A post under a rope beam needs a foot on a concrete floor.

What it meets:
- the post, a 100 mm square steel tube, upright on the foot's centre
- the floor, levelled with 5 mm of grout, which takes M16 wedge anchors with nuts 24 mm across flats

What it carries: up to 18 kN straight down, rising and falling with every ride, and an occasional knock from a trolley. Anchors are tightened with a socket after the post is in place. The hall is dry and heated. Quantity: two a year.

The load only presses down, so the anchors have little to do but hold the post in place and stand up to knocks. Four of them, 100 mm each way from the centre, resist tipping in every direction. Each lies 50 mm outside the post's faces, which leaves room for a socket.

The foot is a 260 mm square of 20 mm flat bar in S355, with 30 mm from each anchor to the edge. Under it the floor sees 18 kN / 260² mm² = 0.27 MPa, which is very little for concrete.

Wide flat bar already has the right width, so the part needs one saw cut to length and four 17.5 mm holes. It is welded to the post and painted.

The part in CadQuery (millimetres):

```python
"""Post foot, drawn on edge: y is up once it is on the floor, and z runs along the flat bar from one sawn end."""

import cadquery as cq

FOOT_T = 20
POST_FOOT = 260
POST_ANCHOR = 100
CLEAR = {3: 3.4, 5: 5.5, 6: 6.6, 8: 9, 10: 11, 12: 13.5, 16: 17.5, 20: 21}

# Clearance for M16 through a 20 mm plate that is sawn from wide flat bar.
result = (
    cq.Workplane("XY")
    .rect(POST_FOOT, FOOT_T)
    .extrude(POST_FOOT)
    .faces(">Y")
    .workplane(centerOption="CenterOfBoundBox")
    .rarray(2 * POST_ANCHOR, 2 * POST_ANCHOR, 2, 2)
    .hole(CLEAR[16])
)
```
